A machine's control panel stands on a post of its own beside the operator. This part holds the post upright on the workshop floor.

- Post: round tube, 50 mm outside, 3 mm wall, standing at the centre.
- Panel and post weigh about 25 kg.
- Load: an operator leaning or pulling with 300 N, 1,340 mm above the floor, from any direction, as the panel swivels.
- Floor: level concrete, walked on, with coolant about.
- The operator stands close, so it should be low and have no corners to trip on.
- 30 a year.

The pull makes 300 x 1.34 = 402 N m at the floor. Weight alone can't hold that: even with a 20 kg base, 45 kg acting at a 230 mm radius resists only 102 N m. So the base is anchored.

It is a disc of S235 plate, 460 mm across and 15 mm thick, cut by laser with its holes in one go. Round suits a load from any side and has no corners.

Four 17.5 mm holes for M16 anchors lie on a 390 mm circle. Pulled square to a pair of them, the disc pivots on its far edge, 368 mm away, and each anchor holds 0.55 kN. The plate is thick enough to stay flat when the post is welded to its middle, yet low enough to step on.

The part in CadQuery (millimetres):

```python
"""Pendant base."""

import cadquery as cq

PENDANT_BASE = (460, 15)
CLEARANCE = {3: 3.4, 4: 4.5, 5: 5.5, 6: 6.6, 8: 9, 10: 11, 12: 13.5, 14: 15.5, 16: 17.5, 20: 22, 24: 26}

result = (
    cq.Workplane("XY")
    .circle(PENDANT_BASE[0] / 2)
    .extrude(PENDANT_BASE[1])
    .faces(">Z")
    .workplane(origin=(0, 0, PENDANT_BASE[1]))
    .polarArray((PENDANT_BASE[0] - 70) / 2, 45, 360, 4)
    .hole(CLEARANCE[16])
)
```
